Please design the lid for the right toe of a toy robot's base. The toe is an open box, 16.5 long and 16 mm wide. Take the datum at the lamp's axis in the front face: x runs back, y outward, h up from the box's rim.

A 3 mm lamp shines forward through the front wall at the datum, half below the rim and half above; its two wires leave through the back. A screw comes up from below at x 11, y -3.4, where the box offers a seat at h -3.4. A sliding rack enters from the back as far as x 3.2. It fills y 1.8 to 6.2, up to h 1.6, or h 0.6 beyond y 4.5. A folded leg lies over the inner half, from y -2.2 inward, at h 6.7. Expect knocks and prying fingers, nothing heavier. We need 200,000 a year.

Under this lid a lamp, two wires and a moving rack share a space only a few millimetres high, so the lid is a hollow shell with one screw boss and an open back. It is moulded in ABS with 1.4 mm walls. Solid treads would make the roof 2.4 mm thick, and about 3 mm at the outer rear corner, where the top would be likely to sink. So the middle tread and the broad rear one are cored from below up to h 3.4, except over the boss, leaving 1.4 mm on top and about as much at their sides. The screw's hole is 5.8 mm deep, to h 2.4; at 5.2 mm it would leave 3 mm between it and the top of the tread. About 2 mm remains at the outer rear corner and 2.4 mm over the hole, and a faint sink may show at both. The main roof is 3.8 mm above the rim and slopes down at both sides; on the outer side that still leaves about 0.6 mm over the rack's lowered edge. The opening in the rear wall runs from y -2.6 to 6.7, wide enough for wires and rack together.

The front wall has the upper half of a 3.16 mm hole, so closing the lid also traps the lamp. The boss reaches down to the seat at h -3.4 and takes a self-tapping screw, which leaves no head on the visible top. Raised treads give the toe its armoured look. Those under the leg stop at h 4.8, and the highest stands at the outer edge, clear of it.

The model, in CadQuery:

```python
"""Toe cap right."""

import math
import cadquery as cq

SEAT = 1.4
DRAFT = 1
RIB_DRAFT = 0.6
EDGE_R = 0.6
SCREW_D = 2.3
PILOT_D = 1.9
PILOT_DEPTH = 5.2
BOSS_D = 4.8
TOE_X, TOE_END, TOE_Y, TOE_HALF, TOE_Z = 80, 96.5, 28, 8, 11.6
RACK_OUT = 34.15
TOE_SCREW = (91, 24.6)
TOE_SEAT = 6.8


def block(u0, u1, v0, v1, h0, h1, draft=DRAFT):
    """A rectangle at height h0, extruded to h1; it narrows by the draft on the way."""
    base = cq.Workplane("XY", origin=((u0 + u1) / 2, (v0 + v1) / 2, h0))
    return base.rect(u1 - u0, v1 - v0).extrude(h1 - h0, taper=draft)


def peg(at, d, h0, h1, draft=DRAFT):
    far = d / 2 - (h1 - h0) * math.tan(math.radians(draft))
    return cq.Solid.makeCone(d / 2, far, h1 - h0, cq.Vector(*at, h0), cq.Vector(0, 0, 1))


def toe(rim, wall=0):
    """The faceted body down to the rim, or what a wall leaves inside it."""
    lean = math.tan(math.radians(3))

    def drawn_in(z):
        return (z - TOE_Z) * lean

    # the bevel runs from the top's edge at y 4.6 down to the side wall
    top, top_y, slope = 15.4, 4.6, 1.6
    z = (top_y + slope * top - TOE_HALF - TOE_Z * lean) / (slope - lean)
    half = [(TOE_HALF - drawn_in(rim), rim), (TOE_HALF - drawn_in(z), z), (top_y, top)]
    section = cq.Workplane("YZ", origin=(70, 0, 0)).polyline(half + [(-y, h) for y, h in reversed(half)]).close()
    side = (
        cq.Workplane("XZ")
        .polyline([
            (TOE_X + drawn_in(8), 8),
            (TOE_END - drawn_in(8), 8),
            (TOE_END - drawn_in(19), 19),
            (TOE_X + drawn_in(19), 19),
        ])
        .close()
    )
    if wall:
        section, side = section.offset2D(-wall), side.offset2D(-wall)
    return section.extrude(40).intersect(side.extrude(60, both=True))


# y counts from the toe's middle line, as in the brief; the brief's datum lies at x 80, z 11.6 here.
screw = (TOE_SCREW[0], TOE_SCREW[1] - TOE_Y)
face = TOE_SEAT + SEAT

side_tread = (
    cq.Workplane("XZ")
    .polyline([(TOE_X + 0.6, 13), (TOE_END - 0.3, 13), (TOE_END - 0.5, 18), (TOE_X + 1.2, 15.4)])
    .close()
    .extrude(60, both=True)
    .intersect(block(70, 100, 6, 7.7, 12, 19, 2))
)

cap = (
    toe(TOE_Z)
    .edges("not <Z")
    .fillet(EDGE_R)
    .union(block(TOE_X + 0.8, 91, -2, 2, 14.6, 16.4, 10))
    .union(block(90.4, TOE_END - 0.4, -7.3, 7.3, 13, 16.4, 5))
    .union(side_tread)
    .cut(toe(TOE_Z - 2, 1.4))
    .cut(cq.Workplane("YZ", origin=(TOE_X - 1, 0, TOE_Z)).circle(3.16 / 2).extrude(4))
)

# cores under the middle and rear treads, clear of the boss
cap = cap.cut(block(TOE_X + 2.4, 93, -0.5, 0.5, 12.5, 15)).cut(
    block(92, TOE_END - 2, -5.7, 6.2, 12.5, 15).cut(peg(screw, BOSS_D + 0.4, 12, 16, -RIB_DRAFT))
)

# boss, and a way for the wires and the rack
cap = (
    cap.cut(block(TOE_END - 3, TOE_END + 1, -2.6, RACK_OUT - TOE_Y + 0.5, TOE_Z - 1, 14, 2))
    .union(cq.Workplane(obj=peg(screw, BOSS_D, face, 14.6, -RIB_DRAFT)))
    .cut(peg(screw, PILOT_D, face, face + PILOT_DEPTH + 0.6, RIB_DRAFT))  # deeper, to thin the tread above it
    .cut(peg(screw, SCREW_D + 0.1, face, face + 0.4, 45))
)

result = cap
```
